A pyrometer is focused by turning its front barrel. This part carries the lens and moves it. Distances run backward from the nose's end face, with the barrel fully in.

- Anodised aluminium nose, 35 mm outside: 30 mm bore to 17.5 mm, M28 x 1.5 thread to 27 mm, then open. Optical core at 46.5 mm.
- Lens: 20 mm across, 5 mm edge, centred at 12.35 mm; 15 mm clear for light. It moves 12 mm outward.
- An M22 x 0.75 ring, 7 mm long, holds the lens; protective windows use the same thread before it.
- A hood (M30 x 0.75 inside, 8 mm deep) goes on the front. A stop ring (M24 x 0.75, 6 mm long) on the rear meets the thread's inner end.
- Show draws of 1, 2.5, 5.5, 8.2 and 10.7 mm.
- 50 N on the hood must not shift the focus.
- Dust, splashes, 0 to 60 °C.
- 600 yearly.

Everything here is concentric with the lens, so the part is turned. Brass runs in the anodised aluminium nose without galling. It is nickel plated, with the bore painted matt black against stray light.

The M28 x 1.5 thread draws the lens 12 mm in eight turns. Its lead angle is atan(1.5 / (π × 27)) = 1°, too flat for a push to turn it.

A 36.5 mm flange meets the nose at the inward end. The stop ring's shoulder lies 39 mm behind the flange, and 39 − 27 = 12 mm sets the outward end.

The journal is 29.92 mm, for 0.08 mm of play in the nose. Its groove squeezes a 1.5 mm O-ring to 1.3 mm, which seals and adds drag, and stays inside the bore at full draw. Five fine grooves on the journal mark the draws.

The 17 mm bore leaves a 1.5 mm ledge under the lens. A groove round the lens's rim takes another O-ring. In front, nearly 12 mm of M22 thread stays free for a window.

CAD program (build123d, mm):

```python
"""Focus slide.

z = 0 is the back of the flange, which lies on the nose's end face with the barrel fully in.
z runs forward, so distances behind that face are negative. The _Y values run forward from the case's rear edge.
"""

from collections import namedtuple
from build123d import *

Groove = namedtuple("Groove", "d start width")
CAP_Y = 139
NOSE_Y = 179.5
SPIGOT_L = 13
SEAL_W = 2  # grooves for cords of 1.5
FINE_RELIEF = 1.5
FOCAL = 75
FOCUS_STROKE = 12
FAR_DRAW = 0.4
PINHOLE_Y = 91
IR_LAG = 0.75
OBJECTIVE_Y = PINHOLE_Y + IR_LAG + FOCAL + FAR_DRAW
OBJECTIVE_D = 20
OBJECTIVE_T = 5
CAP_L = NOSE_Y - CAP_Y
CAP_FACE = 23
CAP_FLOOR = SPIGOT_L + 0.5
GUIDE_D = 30
FOCUS_M = 28
FLANGE_D, FLANGE_T = 36.5, 2.5
JOURNAL_D, JOURNAL_Z, SLIDE_BORE, SLIDE_END = GUIDE_D - 0.08, CAP_FACE - CAP_L + 0.5, 17, 9
TAIL_M, TAIL_L, RING_M, LENS_M = 24, 6, 30, 22
TAIL_Z = CAP_FLOOR - CAP_L - FOCUS_STROKE
LENS_Z = OBJECTIVE_Y - NOSE_Y - OBJECTIVE_T / 2
LENS_TOP = LENS_Z + OBJECTIVE_T
LENS_SEAL, LENS_RELIEF = Groove(22.4, LENS_Z + 1.2, SEAL_W), Groove(LENS_M + 0.3, LENS_TOP - 0.5, SEAL_W)
SLIDE_OUT = [(TAIL_M, TAIL_Z - TAIL_L, "C", 0.5), (TAIL_M, TAIL_Z), (FOCUS_M, TAIL_Z, "C", 1), (FOCUS_M, JOURNAL_Z),
             (JOURNAL_D, JOURNAL_Z, "C", 0.3), (JOURNAL_D, 0), (FLANGE_D, 0, "C", 0.7), (FLANGE_D, FLANGE_T),
             (RING_M, FLANGE_T), (RING_M, SLIDE_END, "C", 0.5)]
SLIDE_IN = [(SLIDE_BORE, TAIL_Z - TAIL_L), (SLIDE_BORE, LENS_Z), (OBJECTIVE_D + 0.06, LENS_Z),
            (OBJECTIVE_D + 0.06, LENS_RELIEF.start, "C", 0.3), (LENS_M, LENS_RELIEF.start), (LENS_M, SLIDE_END)]
SLIDE_SEAL = Groove(27.4, JOURNAL_Z + 1.2, SEAL_W)
SLIDE_RELIEFS = [Groove(TAIL_M - 1.2, TAIL_Z - FINE_RELIEF, FINE_RELIEF), Groove(FOCUS_M - 2.2, JOURNAL_Z - 3, 3),
                 Groove(RING_M - 1.2, FLANGE_T, FINE_RELIEF)]
RING_L = 15
SCALE_DISTANCES, HOOD_DEPTH = (4000, 2000, 1000, 700, 550), NOSE_Y + FLANGE_T + RING_L - OBJECTIVE_Y
SCALE_TICKS = [Groove(JOURNAL_D - 0.4, round(FAR_DRAW - FOCAL**2 / (far + HOOD_DEPTH - FOCAL), 1) - 0.25, 0.5) for far in SCALE_DISTANCES]


def half_section(outside, inside):
    corners = outside + inside[::-1]
    with BuildSketch() as sketch:
        Polygon(*[(d / 2, z) for d, z, *_ in corners], align=None)
        for d, z, kind, size in (c for c in corners if len(c) == 4):
            (chamfer if kind == "C" else fillet)(sketch.vertices().sort_by_distance((d / 2, z))[0], size)
    return Plane.XZ * sketch.face()


def cut_grooves(*grooves, inside=False):
    for d, z, width in grooves:
        large, small = (d, 0) if inside else (2 * d, d)
        revolve(half_section([(large, z), (large, z + width)], [(small, z), (small, z + width)]), Axis.Z, mode=Mode.SUBTRACT)


with BuildPart() as slide:
    revolve(half_section(SLIDE_OUT, SLIDE_IN), Axis.Z)
    cut_grooves(SLIDE_SEAL, *SLIDE_RELIEFS, *SCALE_TICKS)
    cut_grooves(LENS_SEAL, LENS_RELIEF, inside=True)

result = slide.part
```
